- Job: inside a robot joint's gear, hold the outer ring of the motor shaft's front ball bearing in its seat, and carry the seal that keeps gear grease in.
- Datum: the bearing's front face is z = 0, with z toward the gear's front.
- Bearing: 15 x 21 x 4 mm. The inner shoulder of its outer ring is 19 mm across. The inner ring turns at up to 4,830 rpm and must not be touched.
- Hub round it: threaded M26 x 0.5 from z = -0.8 to z = 3.8.
- Seal: 17 x 23 x 3 mm, a press fit in its bore, running on a 17 mm sleeve that passes through.
- A turning web starts at z = 4.2.
- Thrust: about 100 N either way.
- It is tightened from the front with the seal already in place, and must come out again for repair.
- Needed: 2,100 a year.

One ring does both jobs, since there are only 4.2 mm between the bearing and the turning web. It is 3.8 mm long: a 0.8 mm lip that presses on the bearing, then a 3 mm bore of 23 mm for the seal. That leaves 0.4 mm to the web.

The lip's bore is 19.2 mm. It bears only on the outer ring and stands well clear of the 17 mm sleeve. Outside, the ring is threaded M26 x 0.5. The fine pitch leaves most of the 1.5 mm wall over the seal whole, and 100 N is little for a thread of this diameter.

The seal fills the middle, so the spanner has to work on the rim. A slot 2 mm wide and 0.8 mm deep is milled straight across the front face and gives two notches.

Nothing in the ring's shape keeps it from working loose as the thrust reverses, and 0.8 of a turn would bring it against the web. So it goes in with low-strength threadlocker, one small drop that wets about a tenth of the thread, kept off the bearing and the seal. The drop (30 mm² at 5 MPa, 13 mm out) takes about 2 N m to break. The two notches bear about 5 N m (0.9 mm² each at 240 MPa, 12 mm out), so a spanner can still undo it; a full band of medium strength would spoil them first. The lip, clamped on the bearing, stops grease that creeps along the thread.

It is turned and threaded from tube in stainless 303, which cuts cleanly and needs no coating that would upset so fine a thread.

The model, in build123d:

```python
"""Lock ring. Clamps the front bearing's outer ring, and carries the gear seal."""

import math
from build123d import *

LEAD_IN = 0.3
FRONT_BEARING = (15, 21)
BEARING_WIDTH = 4
GEAR_SEAL = (17, 23)
SEAL_WIDTH = 3
LOCK_D, LOCK_LIP, LOCK_SLOT = 26, 0.8, (2, 0.8)  # the ring that clamps the front bearing; its spanner slots: wide, deep
BEARING_BACK = -1.6
CAM_BACK = BEARING_BACK + BEARING_WIDTH
LOCK_FRONT = CAM_BACK + LOCK_LIP + SEAL_WIDTH


def chamfered(corners):
    """A turned outline of (diameter, z) from corners (diameter, z) or (diameter, z, chamfer)."""
    points = []
    for k, (d, z, *chamfer) in enumerate(corners):
        if not chamfer:
            points.append((d, z))
            continue
        for other in (corners[k - 1], corners[(k + 1) % len(corners)]):
            share = chamfer[0] / math.hypot((other[0] - d) / 2, other[1] - z)
            points.append((d + (other[0] - d) * share, z + (other[1] - z) * share))
    return points


def half_section(corners, at=Plane.XY):
    """The sketch to revolve about the z axis of the plane."""
    return Face(Wire.make_polygon([at.from_local_coords((d / 2, 0, z)) for d, z in chamfered(corners)]))


def lock_ring_corners():
    bore, length = FRONT_BEARING[1] - 1.8, LOCK_FRONT - CAM_BACK
    return [(bore, 0), (LOCK_D, 0, LEAD_IN), (LOCK_D, length, 0.2), (GEAR_SEAL[1], length, 0.2), (GEAR_SEAL[1], LOCK_LIP), (bore, LOCK_LIP)]


# Goes in with one small drop of low-strength threadlocker on its thread, which a spanner can still break
with BuildPart() as ring:
    revolve(half_section(lock_ring_corners()), Axis.Z)
    with Locations((0, 0, LOCK_FRONT - CAM_BACK)):
        Box(LOCK_D + 2, *LOCK_SLOT, align=(Align.CENTER, Align.CENTER, Align.MAX), mode=Mode.SUBTRACT)

result = ring.part
```
